- Holds a row of 19 signal terminals on top of a switch. Blocks are clicked in by hand from the front, in any way.
- Datum: mounting face, middle of the rack, level with the blocks' feet.
- Blocks: 7.1 wide at 7.2 pitch, 32.9 high, with their backs 9 forward. A toe on each back, 1.3 to 3.5 up, reaches to 5 forward. On top, 16.75 forward, the block steps down by 0.8.
- Wires leave each foot downward, 12 to 15 and 20.5 to 23.5 forward.
- Mounting face: a 3.8 mm peg, 3 long, at 56 left, and a pilot hole for a 3.5 mm tapping screw at 56 right, both 38.5 up.
- Two racks stand side by side in a cover opening that narrows from 302 at its rear to 299 at its front end, 25.5 forward.
- 250 V, indoors. 4000 racks a year.

Nineteen snaps in one piece call for a springy plastic, so the rack is injection moulded in flame-retardant nylon.

A block is pushed straight in: its toe enters the back wall as its top slides under a sprung tab. The tab is 1.2 mm thick, and its barb sits 8 mm from the root, gripping the block's step by 0.6. Clicking in strains it by 3 × 1.2 × 0.63 / (2 × 8²) = 1.8 %, which nylon bears. The sloped tip lifts the tab as the block comes in.

Behind each barb is a window through the back wall. The mould's core reaches through it to form the barb, so 19 undercuts need no slide.

The wall behind the blocks has to be 9 mm deep. Four rows of pockets core it out and leave 2 mm at the back, which avoids sinks; the lowest row takes the toes. A slot of 3.6 mm in the floor under each way passes both wires. At 149 mm wide, two racks fit the opening with 1 mm to spare even at its narrow end.

CAD program (FreeCAD, mm):

```python
"""Terminal rack. About x = 0; the brief's datum lies at y = -3, z = 355, and forward is -y. Nineteen ways, each with a sprung tab above and a wire window below."""

import FreeCAD as App
import Part
from FreeCAD import Vector
import math

BOTH, DRAFT = (-1, 1), 0.5
SKIN = 3
TOP = 398
RACK_W, RACK_FLOOR, RACK_ROOF, RACK_BACK, RACK_GRID, RACK_BARB, RACK_FRONT = 149, 355, 388, -3, -12, -20, -28
WAY_PITCH = 7.2
GRID_ROWS = [RACK_FLOOR + 4 + 7.5 * row for row in range(4)]
WAYS = [(k - 9) * WAY_PITCH for k in range(19)]
RACK_SCREW, RACK_PEG, RACK_FIX_Z = 56, -56, 393.5


def rect(x0, x1, z0, z1, y, radius=0):
    """A rectangular wire in the front view, at y."""
    if radius == 0:
        corners = [Vector(x0, y, z0), Vector(x1, y, z0), Vector(x1, y, z1), Vector(x0, y, z1)]
        return Part.makePolygon(corners + corners[:1])
    arcs = []
    for x, z, first in (
        (x1 - radius, z0 + radius, -90),
        (x1 - radius, z1 - radius, 0),
        (x0 + radius, z1 - radius, 90),
        (x0 + radius, z0 + radius, 180),
    ):
        turns = [math.radians(first + step) for step in (0, 45, 90)]
        arcs.append([Vector(x + radius * math.cos(t), y, z + radius * math.sin(t)) for t in turns])
    edges = []
    for arc, following in zip(arcs, arcs[1:] + arcs[:1]):
        edges.append(Part.Arc(*arc).toShape())
        edges.append(Part.LineSegment(arc[2], following[0]).toShape())
    return Part.Wire(edges)


def field(a, b, wide, high):
    return (a - wide / 2, a + wide / 2, b - high / 2, b + high / 2)


def along_x(corners, start, end):
    """A prism from a side view with corners (y, z)."""
    points = [Vector(start, y, z) for y, z in corners]
    face = Part.Face(Part.makePolygon(points + points[:1]))
    return face.extrude(Vector(end - start, 0, 0))


def along_y(rects, start, end, draft, radius=0):
    """Solids from rectangles (x0, x1, z0, z1) of the front view. With draft they narrow toward the end."""
    inset = abs(end - start) * math.tan(math.radians(draft))
    solids = []
    for x0, x1, z0, z1 in rects:
        near = rect(x0, x1, z0, z1, start, radius)
        far = rect(x0 + inset, x1 - inset, z0 + inset, z1 - inset, end, radius - inset if radius else 0)
        solids.append(Part.makeLoft([near, far], True, True))
    return solids


def across(places, half, low, high):
    """The same rectangle about each of these places in x, in the front view."""
    return [(x - half, x + half, low, high) for x in places]


half, ways, floor, tip = RACK_W / 2, len(WAYS) * WAY_PITCH / 2, RACK_FLOOR - SKIN, RACK_BARB - 2.5
slant = along_x(
    [(RACK_FRONT, RACK_FLOOR + 5), (RACK_FRONT + 5, RACK_ROOF + 3), (RACK_FRONT, RACK_ROOF + 3)], -half, half
)

plate = along_y([(-half, half, floor, TOP)], RACK_BACK, RACK_BACK - SKIN, DRAFT)[0]
block = along_y([(-half, half, floor, RACK_ROOF + 2)], RACK_BACK, RACK_FRONT, DRAFT)[0]
rack = plate.fuse(block).removeSplitter()
rack = rack.cut(along_y([(-ways - 0.2, ways + 0.2, RACK_FLOOR - 0.15, TOP)], RACK_FRONT, RACK_GRID, DRAFT)[0])
rack = rack.cut(slant)

# each tab has a lead-in, and a core from behind frees its barb
tabs = along_y(across(WAYS, 2.4, RACK_ROOF - 0.8, RACK_ROOF + 1.2), RACK_GRID, tip, DRAFT)
rack = rack.fuse(tabs).removeSplitter()
rack = rack.cut(along_x([(y, RACK_ROOF + z) for y, z in ((tip, 0.3), (tip, -0.9), (RACK_BARB, -0.9))], -ways, ways))
barb_windows = across(WAYS, 2.9, RACK_ROOF - 2.4, RACK_ROOF + 0.1)
rack = rack.cut(along_y(barb_windows, RACK_BACK, RACK_BARB, DRAFT))

grid = [field(u, z, WAY_PITCH - 1.8, 5.8) for u in WAYS for z in GRID_ROWS]
rack = rack.cut(along_y(grid, RACK_GRID, RACK_BACK - 2, 1))
rack = rack.cut(along_y(across(WAYS, 1.8, floor - 1, RACK_FLOOR + 1), RACK_FRONT, RACK_GRID - 3, 1))
# cores out the floor
rack = rack.cut(along_y([(-ways, ways, floor + 1.4, floor + 2.8)], RACK_BACK, RACK_GRID + 1.5, DRAFT, 0.5)[0])

# the ends are hollow
ends = across([s * (half - 3.1) for s in BOTH], 1.7, floor + 2, RACK_ROOF)
inner_slant = slant.translated(Vector(0, 2, 0))
for hollow in along_y(ends, RACK_BACK, RACK_FRONT + 2, DRAFT, 1):
    rack = rack.cut(hollow.cut(inner_slant))

for x in (RACK_SCREW, RACK_PEG):
    rack = rack.cut(Part.makeCylinder(2, RACK_BACK - RACK_GRID, Vector(x, RACK_BACK, RACK_FIX_Z), Vector(0, -1, 0)))

result = rack
Part.show(result)
```
